Inside the sealed switch box of a pool robot, the rubber button's flange has to be pressed against the roof to keep water out. From the top of the circuit board, the roof is 6.8 mm up once the board's screws are tight; the flange, 25.6 mm across and 2.5 mm thick when free, lies under the roof in a 27 mm bore that reaches down to 3.4 mm, and needs a fifth of squeeze. A switch 4.3 mm high stands in the middle with the button's plunger above it, and four 5 mm screw posts stand at (±11.7, ±11.7). What fills the space between board and flange is wanted 50,000 times a year.

A fifth of squeeze takes the flange to 2.0 mm, so the spacer must be 6.8 − 2.0 = 4.8 mm high. The board's screws then set the squeeze by themselves, since the board stops on its posts.

I make it a ring 26.8 mm across, which slides into the 27 mm bore and passes inside the screw posts. Its top reaches inward to a 14 mm hole, wide enough for the plunger and switch, and so supports most of the flange. Below the top it is hollowed to about 23 mm, which keeps both wall and top near 1.8 mm and leaves space round the switch.

Rubber pushes back for years, so the plastic is polycarbonate, which creeps little. The mould parts near the foot and is fed there, to keep the face under the seal free of marks. A 0.3 mm chamfer leads the ring in.

CAD program (CadQuery, mm):

```python
"""Button ring. Stands on the board between four screws, which draw the board onto its bosses and so set the squeeze of the button's flange.

z is the height above the pool's floor; the top of the board is at z = 164.8.
"""

import math
import cadquery as cq

DRAFT = 1
BOX_TOP_Z = 173.6
BOX_WALL = 2
BUTTON_BOARD_Z = 163.2
BOARD_T = 1.6
CAP_SQUEEZED = 2
GLAND_D = 27
RING_BORE = 14
RING_T = 1.8
BOX_ROOF_Z, BUTTON_BOARD_TOP_Z = BOX_TOP_Z - BOX_WALL, BUTTON_BOARD_Z + BOARD_T


def tan(degrees):
    return math.tan(math.radians(degrees))


top = BOX_ROOF_Z - CAP_SQUEEZED
ceiling = top - RING_T
outer_r = (GLAND_D - 0.2) / 2
inner_r = outer_r - RING_T

# Half section; both walls narrow upward by the draft
ring = (
    cq.Workplane("XZ")
    .polyline([
        (outer_r, BUTTON_BOARD_TOP_Z),
        (outer_r - (top - BUTTON_BOARD_TOP_Z) * tan(DRAFT), top),
        (RING_BORE / 2, top),
        (RING_BORE / 2, ceiling),
        (inner_r - (ceiling - BUTTON_BOARD_TOP_Z) * tan(DRAFT), ceiling),
        (inner_r, BUTTON_BOARD_TOP_Z),
    ])
    .close()
    .revolve(360, (0, 0, 0), (0, 1, 0))
    .faces(">Z")
    .edges(cq.selectors.RadiusNthSelector(-1))
    .chamfer(0.3)
)

result = ring
```
